This is the lower half of a drone's removable battery case; 20,000 a year are needed. The datum is the middle of the well's rear wall, at its floor. The well is 38.3 mm wide there, has rear corners of 4 mm radius and opens by 0.6° a side. The tray holds three pouch cells, together 34 x 88 x 39 mm and 294 g, and a 22 x 6 mm socket that faces down, centred 95.4 mm forward.

The upper shell meets it in three places: at 34.2 mm height round the tail, which reaches 33.5 mm behind the datum; under ledges along both flanks, which fall from 41.7 mm at the front to 38.7 mm; and at 48 mm under a tongue that reaches 123 mm forward. Two release levers hang on 2.3 mm bars, 20.5 mm off centre and 35.4 mm up, which need support from below where they turn, in 3 mm long bearings centred 58.4 and 94.4 mm forward. A 5 mm spring bears on each flank at 22.7 mm height, 78 mm forward. The case must resist fire.

Cells call for a flame-retardant plastic, and the shape has walls, ears and a flange in one piece, so I mould it in PC-ABS V0 with 1.3 mm walls. It is welded to the upper shell, which leaves no screws beside the cells.

The box is 37.8 mm wide, 0.25 mm a side less than the well, and has the same 0.6° of draft, so the gap stays even all the way down. A 1.2 mm chamfer round the bottom leads it in. A thin flange closes the tail from below, and a flat floor at the front shuts the tongue.

The flanks end along the sloping weld line. Four small ears stand out under the release bars and keep them in their bearings. Where each release spring bears, the wall is thicker and its top edge is a ramp, so the spring is squeezed as the tray slides in. A low wall parts the socket from the cells.

The part in CadQuery (millimetres):

```python
"""Battery tray. Forward is -y and up is +z; the brief's datum lies at (0, 78.95, 40.3)."""

import math
import cadquery as cq

WALL = 1.3
DRAFT = 1
CORE_DRAFT = 0.6  # the box and the low wall in it
SEAM = 0.15
BACK_ROWS = [
    (-112, 13.6, 76, 13, 85, 0.8, 3.6), (-110.8, 15.6, 76.5, 14.5, 87.2, 1.1, 4.2), (-107.5, 17.2, 77, 15.8, 89.3, 1.4, 4.8), (-100, 18.5, 78, 16.9, 91.4, 1.6, 5.5),
    (-85, 20.2, 79, 18.5, 93.5, 1.8, 6), (-60, 22.2, 80, 20.2, 95.8, 2.2, 6.5), (-45, 23.2, 80, 21, 97.1, 2.5, 6.5),
    (-28, 24.3, 79, 21.3, 98.3, 2.7, 6), (-18, 24.6, 76, 18.2, 98.5, 2.6, 3.2), (0, 24.6, 76, 17.8, 98, 2.6, 3),
    (24, 24.6, 76, 17.8, 96.2, 2.6, 3), (50, 23.5, 75, 17.9, 93, 2.6, 3), (75, 21.6, 74, 18, 89, 2.6, 3.2),
    (95, 19, 72, 16.5, 85.2, 2.4, 3.5), (105, 15.4, 70, 13.6, 82.6, 2, 3.2), (110, 11.2, 69, 10, 80.8, 1.4, 2.6), (112.5, 6, 68, 5.5, 79, 0.7, 1.6),
]
BACK_FOOT, BACK_LEAN = 46, 1.3
NOSE_Y, TAIL_Y = BACK_ROWS[0][0], BACK_ROWS[-1][0]
NOSE_STEP_Z = 88
FLOOR_Z = 39
WELL_ROUND = 4
LATCH_X = 20.5
PLUG_Y, PLUG = -16.4, (22, 6, 5.7)
BATTERY_RIM_Z = 74.5
TRAY_Z, TRAY_FRONT, TRAY_HALF, TRAY_REAR = FLOOR_Z + WALL, -21.1, 18.9, 78.7
TRAY_WALL, TRAY_LEAD = 1.3, 1.2
CELL = (34, 88, 13)
WELD_LINE, WELD_LEDGE_X = [(-21.5, 82), (50, 79)], 17.6  # the tray's flanks are welded under two ledges; its energy director is drawn melted down
TONGUE_Z = NOSE_STEP_Z + 2 * SEAM
TONGUE_FLOOR = [(19.4, -44.3), (19.4, -25.5), (18.5, -21.8), (17.3, -21.8), (17.3, -21)]  # it shuts the tongue from below
RELEASE_SPRING_AT = (1, 63)
RELEASE_WEB = (-13.6, 18.8)
RELEASE_JOURNAL = 3
RELEASE_SPRING_D = 5
FAR = 200


def tan(degrees):
    return math.tan(math.radians(degrees))


def tapered(*levels):
    """A block with straight faces between rectangles: levels of (z, x0, x1, y0, y1), from the lowest up."""
    wires = [
        cq.Workplane(origin=((x0 + x1) / 2, (y0 + y1) / 2, z)).rect(x1 - x0, y1 - y0).val()
        for z, x0, x1, y0, y1 in levels
    ]
    return cq.Workplane(obj=cq.Solid.makeLoft(wires, True))


def eased(rows, count):
    """Rows at even steps, on curves that pass through the given ones and never overshoot them."""
    steps = [math.hypot(b[0] - a[0], 2 * max(abs(v - u) for u, v in zip(a[1:], b[1:]))) for a, b in zip(rows, rows[1:])]
    rates = [[(v - u) / h for u, v in zip(a, b)] for a, b, h in zip(rows, rows[1:], steps)]
    slopes = [rates[0], *([2 * p * q / (p + q) if p * q > 0 else 0 for p, q in zip(a, b)] for a, b in zip(rates, rates[1:])), rates[-1]]
    out = []
    for i in range(count):
        s, k = i * sum(steps) / (count - 1), 0
        while k < len(steps) - 1 and s > steps[k]:
            s, k = s - steps[k], k + 1
        t, h = s / steps[k], steps[k]
        out.append([(1 + 2 * t) * (1 - t) ** 2 * a + t * (1 - t) ** 2 * h * p + t * t * (3 - 2 * t) * b + t * t * (t - 1) * h * q
                    for a, b, p, q in zip(rows[k], rows[k + 1], slopes[k], slopes[k + 1])])
    return out


def pole_curve(p):
    """The even cubic B-spline over 18 poles, drawn through its knots."""
    points = [
        p[0],
        p[1] * (1 / 4) + p[2] * (7 / 12) + p[3] * (1 / 6),
        *((a + b * 4 + c) * (1 / 6) for a, b, c in zip(p[2:14], p[3:15], p[4:16])),
        p[14] * (1 / 6) + p[15] * (7 / 12) + p[16] * (1 / 4),
        p[17],
    ]
    tangents = [(p[1] - p[0]) * 3, (p[17] - p[16]) * 3]
    return cq.Edge.makeSpline(points, tangents=tangents, parameters=[float(k) for k in range(len(points))], scale=False)


def back_section(y, half, belt, shoulder, top, crown, radius, inset):
    """Across the back: straight flanks up to the belt line, a hollow or full cheek, a shoulder and a crowned top."""
    def flank(z):
        return cq.Vector(half + (belt - z) * tan(BACK_LEAN), z)

    edge = top - crown
    poles = [
        flank(BACK_FOOT - inset), flank(belt - 14), flank(belt - 6), flank(belt - 1),
        cq.Vector(shoulder + (half - shoulder) * 0.25, (belt + edge - radius) / 2 + 1),
        cq.Vector(shoulder + 0.25, edge - radius), cq.Vector(shoulder - 0.1, edge),
        cq.Vector(shoulder - radius * 1.3, edge + crown * 0.6), cq.Vector(shoulder * 0.28, top),
    ]
    poles += [cq.Vector(-p.x, p.y) for p in poles[::-1]]
    ways = [(b - a).normalized() for a, b in zip(poles, poles[1:])]
    poles = [p + cq.Vector(-a.y - b.y, a.x + b.x) * (inset / (1 + a.dot(b))) for p, a, b in zip(poles, ways[:1] + ways, ways + ways[-1:])]
    lean = tan(4) * max(0, (y - 75) / (TAIL_Y - 75)) - tan(DRAFT) * max(0, (-100 - y) / (-100 - NOSE_Y))  # both ends lean inward, for draft
    poles = [cq.Vector(p.x, y - lean * (p.y - BATTERY_RIM_Z), p.y) for p in poles]
    return cq.Wire.assembleEdges([pole_curve(poles), cq.Edge.makeLine(poles[-1], poles[0])])


def back(inset=0.0):
    """The smooth body that the upper shell is cut from; with an inset it is smaller all round."""
    def shift(y):
        return -inset * (max(0, (y - 85) / (TAIL_Y - 85)) - max(0, (-100 - y) / (-100 - NOSE_Y)))

    sections = [back_section(y + shift(y), *row, inset) for y, *row in eased(BACK_ROWS, 52)]
    return cq.Workplane(obj=cq.Solid.makeLoft(sections))


RELEASE_JOURNALS = [
    sorted((end + way * 0.3, end + way * (0.3 + RELEASE_JOURNAL))) for end, way in zip(RELEASE_WEB, (-1, 1))
]


def tray_flank(z):
    return TRAY_HALF + (z - TRAY_Z - TRAY_LEAD) * tan(CORE_DRAFT)


def tray_section(z, inset):
    x, y0, y1 = TRAY_HALF - inset, TRAY_FRONT + inset, TRAY_REAR - inset
    r0, r1 = 2 - inset, WELL_ROUND - 0.5 - inset
    return (
        cq.Workplane(origin=(0, 0, z))
        .moveTo(x, y0 + r0)
        .lineTo(x, y1 - r1)
        .tangentArcPoint((x - r1, y1), relative=False)
        .lineTo(-x + r1, y1)
        .tangentArcPoint((-x, y1 - r1), relative=False)
        .lineTo(-x, y0 + r0)
        .tangentArcPoint((-x + r0, y0), relative=False)
        .lineTo(x - r0, y0)
        .tangentArcPoint((x, y0 + r0), relative=False)
        .close()
        .val()
    )


def tray_body(inset=0.0):
    lead = TRAY_LEAD - 0.7 * inset
    sections = [
        tray_section(TRAY_Z + inset, inset + lead),
        tray_section(TRAY_Z + inset + lead, inset),
        tray_section(TONGUE_Z, inset + TRAY_HALF - tray_flank(TONGUE_Z)),
    ]
    return cq.Workplane(obj=cq.Solid.makeLoft(sections, True))


rim, spring_y, lane, ramp = tray_flank(BATTERY_RIM_Z), RELEASE_SPRING_AT[0], RELEASE_SPRING_D / 2 + 0.3, WELD_LINE[0][1] - 2.9

# closes the tail from below
tail = (
    cq.Workplane(origin=(0, WELD_LINE[1][0], BATTERY_RIM_Z - TRAY_WALL))
    .box(2 * FAR, FAR - WELD_LINE[1][0], TRAY_WALL, centered=(True, False, False))
    .intersect(back(0.3))
)
above_tail = (
    cq.Workplane(origin=(0, WELD_LINE[1][0] + 1, BATTERY_RIM_Z))
    .box(2 * FAR, FAR, FAR, centered=(True, False, False))
)
tray = tail.union(tray_body()).cut(tray_body(TRAY_WALL)).cut(above_tail)

# a ramp on a thickened strip of the wall squeezes the release's spring as the tray goes in
strip = tapered(*(
    (z, CELL[0] / 2 + 0.05 + more, outer, spring_y - lane - 1.5 + more, spring_y + lane + 1.5 - more)
    for z, outer, more in ((TRAY_Z + 1, TRAY_HALF - 1, 0), (TONGUE_Z, rim - 0.5, 0.43))
))
ramp_cut = (
    cq.Workplane("XZ", origin=(0, spring_y, 0))
    .polyline([(rim, ramp), (FAR, ramp), (FAR, ramp + 4), (rim - 1.8, ramp + 4)])
    .close()
    .extrude(lane, both=True)
)
flank_cut = (
    cq.Workplane("XZ")
    .polyline([(rim, BATTERY_RIM_Z), (FAR, BATTERY_RIM_Z), (FAR, TONGUE_Z), (rim - 0.14, TONGUE_Z)])
    .close()
    .extrude(FAR, both=True)
)
# all that lies above the weld on the tray's flanks
weld_cut = (
    cq.Workplane("YZ", origin=(WELD_LEDGE_X - 0.2, 0, 0))
    .polyline([
        (-FAR, FAR), (-FAR, WELD_LINE[0][1]), *WELD_LINE,
        (WELD_LINE[1][0] + 0.1, BATTERY_RIM_Z), (FAR, BATTERY_RIM_Z), (FAR, FAR),
    ])
    .close()
    .extrude(FAR)
)
tray = tray.union(strip).union(strip.mirror("YZ"))
for cutter in (ramp_cut, flank_cut, weld_cut):
    tray = tray.cut(cutter).cut(cutter.mirror("YZ"))

for y0, y1 in RELEASE_JOURNALS:  # ears carry the release's bar
    d = 1.6 * tan(DRAFT)
    ear = tapered(
        (BATTERY_RIM_Z - 1.6, rim - 0.5 + d, LATCH_X + 1.2 - d, y0 + d, y1 - d),
        (BATTERY_RIM_Z, rim - 0.5, LATCH_X + 1.2, y0, y1),
    )
    tray = tray.union(ear).union(ear.mirror("YZ"))

tongue_floor = (
    cq.Workplane(origin=(0, 0, TONGUE_Z - TRAY_WALL))
    .polyline(TONGUE_FLOOR + [(-x, y) for x, y in reversed(TONGUE_FLOOR)])
    .close()
    .extrude(TRAY_WALL)
    .edges("|Z and <Y")
    .fillet(1)
)
plug_hole = (
    cq.Workplane(origin=(0, PLUG_Y, TRAY_Z))
    .rect(PLUG[0] + 0.1, PLUG[1] + 0.1)
    .extrude(2)
)
# parts the socket from the cells
wall_x, wall_y = (PLUG[0] + 3) / 2, PLUG_Y + PLUG[1] / 2 + 0.9
d = (9.5 - TRAY_WALL) * tan(CORE_DRAFT)
low_wall = tapered(
    (TRAY_Z + TRAY_WALL, -wall_x, wall_x, wall_y - 0.7, wall_y + 0.7),
    (TRAY_Z + 9.5, -wall_x + d, wall_x - d, wall_y - 0.7 + d, wall_y + 0.7 - d),
)
tray = tray.union(tongue_floor).cut(plug_hole).union(low_wall)

result = tray
```
